Please design the screw for a linear stage, 400 a year. Places run along its axis from the bed's motor end.

- Coupling hub, 10 mm bore: -52 to -33.
- M12 × 1 lock nut: -31.5 to -23.5.
- Two 12 mm bore bearings between 6 mm collars: -23.5 to +4.5. The nut clamps this stack.
- Far bearing, 12 mm bore: 540 to 548. The screw must slide in it as it warms, held by a 12 × 1 circlip.
- Ball nut: right-handed, 10 mm lead, 3.175 mm balls on a 15.6 mm circle. Its middle travels from 68 to 484, and its balls reach 18.5 either side. It is loaded first; the screw is then wound in.
- Wipers bored 14.8 mm ride on the outside.

It turns at 4,800 rpm with 3.9 N m and 2,082 N at peak. Lead error: 0.052 mm in 300 at most. We can't roll or grind a helix.

The groove has to be hard, and we can only cut it soft. So the screw is turned in 16MnCr5, grooved on the lathe, carburised, straightened, ground on its plain diameters and lapped. Hardening changes the lead, so a test bar from each heat gives the correction.

The body is 15 mm, which the wipers grip by 0.1 mm a side. The root is 12.35 mm, larger than the 12 mm journals, so the grooves run out open at the ends and the nut's balls can enter. There are two starts, 5 mm apart; the nut uses one.

The longest free span is about 475 mm. Pinned at both ends, it whirls at some 6,600 rpm, above the 4,800 needed.

A shoulder at 4.5 takes the clamped stack. At the far end the shoulder and the circlip groove leave 0.8 mm of float each way on an 11.99 mm tail. The 10 mm stub sees 20 MPa at peak torque.

The model, in CadQuery:

```python
"""Ball screw. Both starts run out over the journals, so that the screw winds into the loaded nut."""

import math
import cadquery as cq

EDGE = 0.5
RAIL_L = 540
SCREW_D, LEAD, STARTS = 15, 10, 2  # the grooves are cut, hardened and lapped, not rolled
NUT_BALL = 3.175
NUT_ARC_R = 1.72
NUT_PLAY = 0.002
BALL_CIRCLE_R = 7.8
NUT_WRAP = 60  # degrees of arch on each flank; straight lips run on from there
STUB_D, STUB_Y, STUB_L = 10, -52, 19  # 10 h7 for the clamp hub of a 44 x 50 disc coupling
JOURNAL_D = 12
LOCK_THREAD_L = 10.5
RELIEF_D, RELIEF_W = 10.5, 2
TAIL_L, TAIL_FLOAT, SLIP = 12, 0.8, 0.01
CLIP_GROOVE_D = 11.5
CLIP_GROOVE_W = 1.1
FIXED_BEARING = (12, 28, 8, 17.1)  # 7001
TAIL_BEARING = (12, 28, 8, 17.1)  # 6001
FIXED_Y = -17.5
COLLAR_L = 6
FIXED_END_Y = FIXED_Y + 2 * FIXED_BEARING[2]
SHOULDER_Y = FIXED_END_Y + COLLAR_L
TAIL_Y = RAIL_L - TAIL_FLOAT  # the tail slides in its bearing as the screw warms
CLIP_Y = RAIL_L + TAIL_BEARING[2] + TAIL_FLOAT
LEAD_ANGLE = math.degrees(math.atan(LEAD / (2 * math.pi * BALL_CIRCLE_R)))


def polar(radius, angle):
    return radius * math.cos(math.radians(angle)), radius * math.sin(math.radians(angle))


def turned(profile):
    """A solid about z from (radius, z) points."""
    return cq.Workplane("XZ").polyline(profile).close().revolve(360, (0, 0), (0, 1))


def arch_shift(ball, arc_r, play):
    """How far each arc's centre lies from the ball's, both across the groove and out of it."""
    return polar(arc_r - ball / 2 - play, 45)[0]


def gothic_arch(plane, ball, arc_r, play, toward, wrap=90):
    """A ball groove's section round a ball at the plane's origin: two arcs that bear at 45 degrees, with the apex toward +x or -x."""
    shift = arch_shift(ball, arc_r, play)
    apex = (toward * (math.sqrt(arc_r**2 - shift**2) - shift), 0)
    contact, (deep, lip), back = polar(ball / 2 + play, 45), [size - shift for size in polar(arc_r, wrap)], -ball / 8
    mouth = lip + (deep - back) * math.tan(math.radians(90 - wrap))
    return (
        cq.Workplane(plane)
        .moveTo(*apex)
        .threePointArc((toward * contact[0], contact[1]), (toward * deep, lip))
        .lineTo(toward * back, mouth)
        .lineTo(toward * back, -mouth)
        .lineTo(toward * deep, -lip)
        .threePointArc((toward * contact[0], -contact[1]), apex)
        .close()
    )


def groove_turn(toward):
    """One right-handed turn of the ball groove about z, from +x at z = 0: the screw's (-1) or the nut's (1)."""
    along, up = polar(1, LEAD_ANGLE)
    plane = cq.Plane(origin=(BALL_CIRCLE_R, 0, 0), xDir=(1, 0, 0), normal=(0, -along, -up))
    arch = gothic_arch(plane, NUT_BALL, NUT_ARC_R, NUT_PLAY, toward, NUT_WRAP)
    return arch.sweep(cq.Wire.makeHelix(LEAD, LEAD, BALL_CIRCLE_R), isFrenet=True)


def screw_profile():
    """(radius, z) from the drive stub to the tail; the names in _Y are places along z."""
    stub, journal, body, tail = STUB_D / 2, JOURNAL_D / 2, SCREW_D / 2, (TAIL_BEARING[0] - SLIP) / 2
    thread, clip, end = STUB_Y + STUB_L, CLIP_Y, RAIL_L + TAIL_L
    relief = thread + LOCK_THREAD_L
    return [(0, STUB_Y), (stub - EDGE, STUB_Y), (stub, STUB_Y + EDGE), (stub, thread), (journal, thread + journal - stub),
            (journal, relief), (RELIEF_D / 2, relief), (RELIEF_D / 2, relief + RELIEF_W), (journal, relief + RELIEF_W),
            (journal, SHOULDER_Y), (body, SHOULDER_Y), (body, TAIL_Y), (tail, TAIL_Y),
            (tail, clip), (CLIP_GROOVE_D / 2, clip), (CLIP_GROOVE_D / 2, clip + CLIP_GROOVE_W), (tail, clip + CLIP_GROOVE_W),
            (tail, end - EDGE), (tail - EDGE, end), (0, end)]


screw, turn = turned(screw_profile()).val(), groove_turn(-1).val()
for start in range(STARTS):
    places = [(0, 0, LEAD * (k + start / STARTS)) for k in range(-start, RAIL_L // LEAD + 1 - start)]
    screw = screw.cut(*[turn.moved(cq.Location(place)) for place in places])

result = cq.Workplane(obj=screw)
```
